A silicon chip has to be soldered between two copper parts and survive years of heating and cooling over 110 K. Design the piece that goes between chip and copper, one on each face.

The chip is 8.5 mm round. Its solderable pads are 7 mm on both faces, and the ring outside them is glass, which must stay free of solder and at least 0.4 mm from the copper. The copper is a flat pedestal 10 mm across on one side and a pin head 4.5 mm across on the other. Chips are fitted either way up, so both pieces must suit both pads.

Through each piece pass 40 A rms, and up to 25 W of heat on the pedestal side; allow it 4 K there. The solder melts at 290 °C. Quantity: 240,000 a year.

Silicon grows by about 2.7 ppm/K and copper by 17. At the edge of a 7 mm joint, 110 K makes 5.5 µm of difference. Molybdenum, at 5 ppm/K, leaves the chip's joint only 0.9 µm, and the solder on the copper side takes the rest.

The disc is 7 mm across, the same as the pad, so it ends 0.75 mm inside the chip's edge and leaves the glass bare. Its 0.5 mm thickness holds the glass off the pedestal. It costs little heat: 0.0005/(138 × 38.5 × 10⁻⁶) = 0.09 K/W, or 2.4 K at 25 W.

A plain round with two like faces can't be fitted wrongly, and it blanks from strip with a simple tool. It is tumbled to take off the burr, then nickel plated, as solder doesn't wet bare molybdenum.

The model, in OpenSCAD:

```openscad
// Buffer disc.

$fn = 96;

disc_d = 7;    // one on each pad of the chip, clear of its glass rim either way up
disc_t = 0.5;

cylinder(d = disc_d, h = disc_t);
```
